This cover closes the top of a spraying drone's tail, under the tank. Datum: the axis of a weighing button, at the seam with the lower shell; y aft, z up, in mm.

The 20 mm button rises through the cover to the tank and must never touch it, or the reading is wrong. A frame member below has upright M4 threads at (±52, -17), top at z = 30.5, and (±52, 23), top at 36.5; that top slopes 8.5°. Out to x = ±161 the member reaches y = 43 and z = 38. Two beams, x = ±144 to ±164, run forward from it; their tops climb to z = 45 at y = -49. The button's weighing module lies on the member between the threads and reaches z = 47 within x = ±40. The lower shell's rim runs through (±161, 70) and (±70, 106), with screw posts at (±128, 65) and (±60, 89).

The tank's underside is at z = 64; a 24 mm radius leads up from it to the tank's back, which is at y = 43 there and at 44 further up. A 3 mm saddle plate under it, x = ±60 and y = -58 to 18, rests on the button. Screw heads hang to z = 56 at (±46, -46) and (±46, 6). The tank is set down 8 mm further aft and slides forward into place. Expect sun, chemicals and hosing. 300 a year.

Sun and chemicals point to ASA, injection moulded with a 2.5 mm wall. The shape opens straight up and down, so the tool needs no slides.

The tank leaves little height. The top stays at z = 58, and a shallow dish drops it to 52 under the tank's screw heads, 4 mm clear of them. The button passes through a 24 mm hole with 2 mm all round. Behind the tank the cover rises in a ridge. While the tank stands 8 mm aft, its 24 mm edge and the ridge's 4 mm edge have their centres 30 mm apart, so they clear each other by 2 mm.

The lower edge cannot follow the seam everywhere, because the frame member is in the way. It lifts to z = 45 over the member, a little more in front to clear the beams by 2 mm, and comes down to the seam behind the member.

Eight screws go in from above, in wells that sink their heads. The four middle wells stand on the member and are cut to its 8.5° slope, so tightening a screw presses on metal and does not bend the skin.

The model, in CadQuery:

```python
"""Tail cover, in the aircraft's coordinates: the brief's datum is at (0, 215, 401)."""

import math
import cadquery as cq

BOTH = (1, -1)
DRAFT = 1.0
CLEAR = {3: 3.4, 4: 4.5, 5: 5.5, 6: 6.6, 8: 8.5}
TILT = 8.5
TAIL_Y = 203
TAIL_Z = 407
MEMBER_HALF = 25
RIB_X = 52
WALL = 2.5
TAIL_SEAM = 401
TAIL_TOP = 459
TAIL_PLAN = [(161, 166), (161, 285), (70, 321)]
TAIL_FIXINGS = [(s * RIB_X, y) for s in BOTH for y in (198, 238)]
TAIL_SEATS, BUTTON_HOLE, TAIL_DISH = (436, 442) * 2, (0, 215), 453  # the cover dips under the tank's saddle
TAIL_SCREWS = [(s * x, y) for s in BOTH for x, y in ((128, 280), (60, 304))]
TAIL = cq.Location((0, TAIL_Y, TAIL_Z), (1, 0, 0), TILT) * cq.Location((0, 0, 0), (0, 0, 1), 180)


def tan(degrees):
    return math.tan(math.radians(degrees))


def mirrored(half):
    """The corners of a symmetric outline, from those of its right half."""
    return [*half, *[(-x, y) for x, y in reversed(half)]]


def post(spots, d, start, end, draft):
    """Round bosses of diameter d at start; with draft they narrow toward the end."""
    h = end - start
    cones = [cq.Solid.makeCone(d / 2, d / 2 - h * tan(draft), h, cq.Vector(x, y, start)) for x, y in spots]
    return cq.Workplane(obj=cq.Compound.makeCompound(cones))


def facets(corners, level, lean):
    """Planes (point, normal) through the sides of a counterclockwise outline, facing out and leaning in upward."""
    planes = []
    for (ax, ay), (bx, by) in zip(corners, corners[1:] + corners[:1]):
        side = math.hypot(bx - ax, by - ay)
        planes.append(((ax, ay, level), ((by - ay) / side, (ax - bx) / side, tan(lean))))
    return planes


def facet(at, out):
    """A plane, and its twin on the other side of the aircraft."""
    return [((s * at[0], *at[1:]), (s * out[0], *out[1:])) for s in (BOTH if out[0] else (1,))]


def block(planes, radius, inset=0):
    """The convex body behind the planes with all edges rounded; inset gives the room inside a wall of that thickness."""
    body = cq.Workplane("XY").box(3000, 3000, 3000)
    for at, out in planes:
        normal = cq.Vector(*out).normalized()
        body = body.cut(cq.Workplane(obj=cq.Solid.makeCylinder(6000, 6000, cq.Vector(*at) - normal * radius, normal)))
    core = body.solids().val()
    return cq.Workplane(obj=core.fuse(core.shell([], radius - inset)))


TAIL_RIM = [(150, 449), (190, 446), (270, 446), (280, TAIL_SEAM), (340, TAIL_SEAM)]


def tail_skin(inset):
    walls = facets(mirrored(TAIL_PLAN), TAIL_SEAM, 2) + facet((0, 0, 385 - 2 * inset), (0, 0, -1))
    ridge = (facet((0, 263, 459), (0, -1, 0.15)) + facet((0, 271, 482), (0, 0.7, 1)) + facet((70, 271, 482), (0.45, 0.7, 1)) + facet((0, 316, 440), (0, 1, 0.1))
             + facet((70, 316, 440), (0.5, 1, 0.1)) + facet((118, 0, 440), (1, 0, 0.1)) + facet((0, 0, 430 - 2 * inset), (0, 0, -1)))
    dish = facets(mirrored([(67, 140), (67, 247)]), TAIL_DISH, -20) + facet((0, 0, TAIL_DISH), (0, 0, -1)) + facet((0, 0, 468), (0, 0, 1))
    return (
        block(walls + facet((0, 0, TAIL_TOP), (0, 0, 1)) + facet((0, 250, TAIL_TOP), (0, 0.24, 1)), 4, inset)
        .union(block(ridge, 4, inset))
        .cut(block(dish, 3, -inset))
    )


room = tail_skin(WALL)

member = cq.Workplane(cq.Plane(TAIL)).center(0, -19).rect(140, 66).extrude(MEMBER_HALF)
wells = (
    post(TAIL_SCREWS, 13, TAIL_SEAM, 490, -DRAFT)
    .union(post(TAIL_FIXINGS, 12, 428, 490, -DRAFT))
    .cut(member)
    .intersect(tail_skin(WALL / 2))
)

# What lies between the cover's edge and z = 360 is cut away
below_rim = (
    cq.Workplane("YZ")
    .polyline(TAIL_RIM + [(TAIL_RIM[-1][0], 360), (TAIL_RIM[0][0], 360)])
    .close()
    .extrude(200, both=True)
)

# A small flat on the cover's edge, where its gate is trimmed
gate_land = cq.Workplane("XY", origin=(0, TAIL_PLAN[-1][1] - 0.48, TAIL_SEAM)).rect(8, 1).extrude(2.8)

cover = tail_skin(0).cut(room).cut(below_rim).union(gate_land).union(wells)
cover = cover.cut(post(TAIL_SCREWS, 8.6, TAIL_SEAM + 3, 500, -DRAFT))
for spot, seat in zip(TAIL_FIXINGS, TAIL_SEATS):
    cover = cover.cut(post([spot], 7.8, seat, 500, -DRAFT))
cover = cover.cut(
    cq.Workplane("XY", origin=(0, 0, 390)).pushPoints(TAIL_SCREWS + TAIL_FIXINGS).circle(CLEAR[4] / 2).extrude(60)
)
cover = cover.cut(
    cq.Workplane("XY", origin=(0, 0, 450)).pushPoints([BUTTON_HOLE]).circle(12).extrude(20)
)  # the rear weighing module's button

result = cover
```
